Two props stand side by side between the end wall of a gripper's box and the neck plate by which a robot holds it. They keep the neck from folding in under the tool's weight.

From the prop's centre, x along it and y up:

- The end wall lies at x −67.5 and the neck plate at x 67.5.
- Both have 9 mm holes for M8 screws at y ±30, and take a 6 mm dowel at y 0.
- Each prop bears 1.9 kN of push along x and 1.2 kN of shear along y.
- Tubes and cables up to 8 mm thick must cross from one side to the other.
- Dry factory air with metal dust.
- Yearly need: four.

Shear and push together call for a deep plate on edge rather than a round post, which would also take only one screw at each end. I mill it from 18 mm 6061-T6 plate, 135 mm long and 90 mm high.

A window of 76 × 54 mm lets the lines through and leaves two legs of 18 × 18 mm. Each leg takes half the shear: 0.6 kN × 38 mm = 23 N m over 972 mm³, about 23 MPa. The push adds 3 MPa. 6061-T6 yields at about 275 MPa. The window's corners have a 10 mm radius.

The solid ends are 29.5 mm long. That holds M8 threads 19 mm deep and their drill points without breaking into the window. A dowel pressed into each end sets the height, and the screws only clamp.

CAD program (CadQuery, mm):

```python
"""Strut."""

import cadquery as cq

PITCH = {3: 0.5, 4: 0.7, 5: 0.8, 6: 1.0, 8: 1.25}
CORE = {3: 2.5, 4: 3.3, 5: 4.2, 6: 5.0, 8: 6.8}
EDGE = 0.8  # chamfer round every plate
LEAD_IN = 0.4  # chamfer of reamed holes
REAM_STOCK, PIN_ROOM = 0.2, 1
DOWEL, DOWEL_DEEP = 6, 12  # frame dowels
PRESS = -0.02
BOX_Y = 250
LONG_TAP = 19
NECK_Y = 385
ARCH_R = 10
STRUT_T = 18
STRUT_H = 90
STRUT_SCREWS = [-30, 30]
STRUT_WINDOW = (76, 54)
STRUT_L = NECK_Y - BOX_Y


def drill_depth(size, thread):
    return thread + 3 * PITCH[size]


def tapped(mouths, size, thread):
    return mouths.cboreHole(CORE[size], size, thread, drill_depth(size, thread))


def blind_reamed(mouth, d, depth):
    return (
        mouth.pushPoints([(0, 0)])
        .cskHole(d, d + 2 * LEAD_IN, 90, depth + PIN_ROOM)
        .pushPoints([(0, 0)])
        .hole(round(d - REAM_STOCK, 1), depth + PIN_ROOM + 0.5)
    )


window = cq.Workplane("XY").rect(*STRUT_WINDOW).extrude(STRUT_T).edges("|Z").fillet(ARCH_R)

strut = (
    cq.Workplane("XY")
    .rect(STRUT_L, STRUT_H)
    .extrude(STRUT_T)
    .cut(window)
    .faces("<Z or >Z")
    .edges()
    .chamfer(EDGE)
)

for end in ("<X", ">X"):
    strut = strut.faces(end).workplane(centerOption="CenterOfBoundBox")
    strut = tapped(strut.pushPoints([(y, 0) for y in STRUT_SCREWS]), 8, LONG_TAP)
    strut = blind_reamed(strut, DOWEL + PRESS, DOWEL_DEEP)

result = strut
```
